The operator turns this by hand to set how hard one welding tip presses.

- Datum: top face of the head body, on the thread's axis.
- Body: M16 x 1 thread to 32 mm deep, then a plain 15 mm bore to a stop face at 34 mm.
- Spring: 11 mm across, 60 mm free, 1.4 N/mm. Its lower end stands 33 mm below the top face, on a seat 11.4 mm across and 2 mm thick, and rises with it by up to 5 mm in use.
- Wanted: 35 N with the adjuster hard down, none after 25 turns. At that point at least 5 mm of thread must still hold.
- A nylon-tipped screw drags on the thread 5 mm below the top face.
- Room: the second adjuster's axis is 44 mm to the side, a plate edge 21 mm behind.
- Bare fingers, dry workshop.
- 400 a year.

Putting the spring inside the screw saves height and guides it over most of its length. A 12 mm bore clears the 11 mm spring and, by 0.3 mm all round, the seat that rises into it, and leaves about 1.4 mm of wall under the thread, plenty for a peak of 30 x 1.4 = 42 N.

The bore is 36 mm deep. Hard down, its floor is 2 mm above the body, so the spring is 35 mm long and pressed by 25 mm: 35 N. One turn then takes off 1.4 N.

The first 2 mm are turned down to 14.5 mm, because the body's thread stops short of the stop face. After 25 turns, 6 mm of full thread is still in, and the drag screw still touches it.

A 10 mm neck leads to a knob 22 mm across and 24 mm high, which leaves 22 mm for fingers between the pair. Stainless 303 turns easily and needs no coating, which would upset a fine thread.

CAD program (OpenSCAD, mm):

```openscad
// Force adjuster.
//
// M16 x 1; the knob's knurl is not drawn. The spring seats on the floor of the bore.
//
// z = 0 is the lower end, 34 mm below the head body's top face when hard down; z points up to the knob.

$fn = 96;

LEAD_IN = 0.5;
KNOB_D = 22;
KNOB_H = 24;
NECK_D = 14.5;
NECK_H = 10;
ADJUSTER_M = 16;
ADJUSTER_THREAD = 44;
ADJUSTER_BORE = 12;
ADJUSTER_DEPTH = 36;
ADJUSTER_NOSE = 2;

module force_adjuster() {
    r = ADJUSTER_M / 2;
    bore = ADJUSTER_BORE / 2;
    knob = ADJUSTER_THREAD + NECK_H;

    // Outline of (radius, z).
    rotate_extrude()
        polygon([
            [0, ADJUSTER_DEPTH],
            [bore, ADJUSTER_DEPTH],
            [bore, 0.3],
            [bore + 0.3, 0],
            [NECK_D / 2, 0],
            [NECK_D / 2, ADJUSTER_NOSE],
            [r, ADJUSTER_NOSE + r - NECK_D / 2],
            [r, ADJUSTER_THREAD],
            [NECK_D / 2, ADJUSTER_THREAD],
            [NECK_D / 2, knob],
            [KNOB_D / 2 - LEAD_IN, knob],
            [KNOB_D / 2, knob + LEAD_IN],
            [KNOB_D / 2, knob + KNOB_H - 1],
            [KNOB_D / 2 - 1, knob + KNOB_H],
            [0, knob + KNOB_H]
        ]);
}

force_adjuster();
```
